Two white, country-style panelled doors close openings 496 wide and 500 high; 6,000 doors a year. Datum: x from the opening's hinge-side edge, z from its mid-height, y back from the frame's front.

- The door lies flush in the frame, with gaps of 4 mm at most. The hinges hold its back at y = 16.
- Hinge cups: 35 mm wide, 11.5 deep, centred at x = 26.5, z = ±165. Their 3.5 x 13 screws sit at x = 32.5, 24 mm above and below each cup's centre.
- It swings 95 degrees about a mean pivot at x = 11.8, y = 7.4, and must not touch the frame.
- A knob 28 mm wide is held by an M4 x 25 screw from behind.
- Someone may lean on the open door with 150 N near its outer edge; the upper cup then pulls with 215 N.

One MDF board, 490 x 494 x 16 mm, does the work of a jointed frame with panels. It has no grain, so a router can cut the panelling and paint covers it evenly. Gaps are 3 mm all round.

The border is 66 mm wide for the sake of the hinges. Their cups reach 41 mm in from the edge, and bores 12.5 deep leave 3.5 mm of face there. Under a sunk field, where only 11 mm remains, they would break through. The 215 N spreads over the cup's 35 x 11.5 mm, about 0.5 N/mm².

Inside the border lie four fields, 5 mm deep with 30 degree walls, and a cross 1.5 mm below the face. Front edges are rounded to 2 mm, so the swinging corner passes the frame with 1.1 mm to spare. The knob's hole is at mid-height, 32 mm from the free edge.

CAD program (FreeCAD, mm):

```python
"""Door. The origin is the middle of its back; the hinges are on the +x side, and the front faces -y."""

import math

import FreeCAD as App
import Part
from FreeCAD import Vector

BOARD = 16
THICK = 18
WIDTH = 1000
STILE_W, LEFT_BAY = 34, 384
BAY_H = 500
OUTER = WIDTH / 2 - THICK
OPENING = OUTER - STILE_W
DIVIDER_X = LEFT_BAY + BOARD / 2 - OPENING
RIGHT_BAY = OPENING - DIVIDER_X - BOARD / 2
GAP, BORDER, BAR_W, EDGE_R = 3, 66, 29, 2
FIELD_DEPTH, BAR_DEPTH, FIELD_SLOPE = 5, 1.5, 30
DOOR_W = RIGHT_BAY - 2 * GAP
DOOR_H = BAY_H - 2 * GAP
FIELD_W, FIELD_H = (DOOR_W - BAR_W) / 2 - BORDER, (DOOR_H - BAR_W) / 2 - BORDER
KNOB_X = 32 - DOOR_W / 2
CUP_D = 35
CUP_H = 11.5
CUP_IN = 26.5
CUP_SCREW_IN = 32.5
CUP_SCREWS = (-24, 24)
HINGE_Z = (-165, 165)
CLEAR = 4.5
SMALL_PILOT = 2.5
BLIND = 12


def bore(mouths, d, depth):
    return [Part.makeCylinder(d / 2, depth, Vector(x, 0, z), Vector(0, -1, 0)) for x, z in mouths]


def recess(x, z, w, h, depth):
    """Pocket in the front, centred on x and z, that narrows as it deepens."""
    inset = depth * math.tan(math.radians(FIELD_SLOPE))
    x1, x2 = x - w / 2, x + w / 2
    z1, z2 = z - h / 2, z + h / 2
    return Part.makeWedge(
        x1, -BOARD, z1, z1 + inset, x1 + inset,
        x2, -BOARD + depth, z2, z2 - inset, x2 - inset,
    )


CUP_POINTS = [(RIGHT_BAY / 2 - CUP_IN, h) for h in HINGE_Z]
CUP_SCREW_POINTS = [(RIGHT_BAY / 2 - CUP_SCREW_IN, h + s) for h in HINGE_Z for s in CUP_SCREWS]

# the cross stands lower than the border
cross = recess(0, 0, DOOR_W - 2 * BORDER, DOOR_H - 2 * BORDER, BAR_DEPTH)
fields = [
    recess(i * (FIELD_W + BAR_W) / 2, j * (FIELD_H + BAR_W) / 2, FIELD_W, FIELD_H, FIELD_DEPTH)
    for i in (-1, 1)
    for j in (-1, 1)
]

door = Part.makeBox(DOOR_W, BOARD, DOOR_H, Vector(-DOOR_W / 2, -BOARD, -DOOR_H / 2))
front_edges = [e for e in door.Edges if e.BoundBox.YMax < -BOARD + 0.01]
door = door.makeFillet(EDGE_R, front_edges)
door = door.cut(cross)
door = door.cut(fields)
door = door.cut(bore(CUP_POINTS, CUP_D, CUP_H + 1))
door = door.cut(bore(CUP_SCREW_POINTS, SMALL_PILOT, BLIND))  # for 3.5 x 13 screws, since 16 mm ones would bulge the face
door = door.cut(bore([(KNOB_X, 0)], CLEAR, BOARD))

result = door.removeSplitter()
Part.show(result)
```
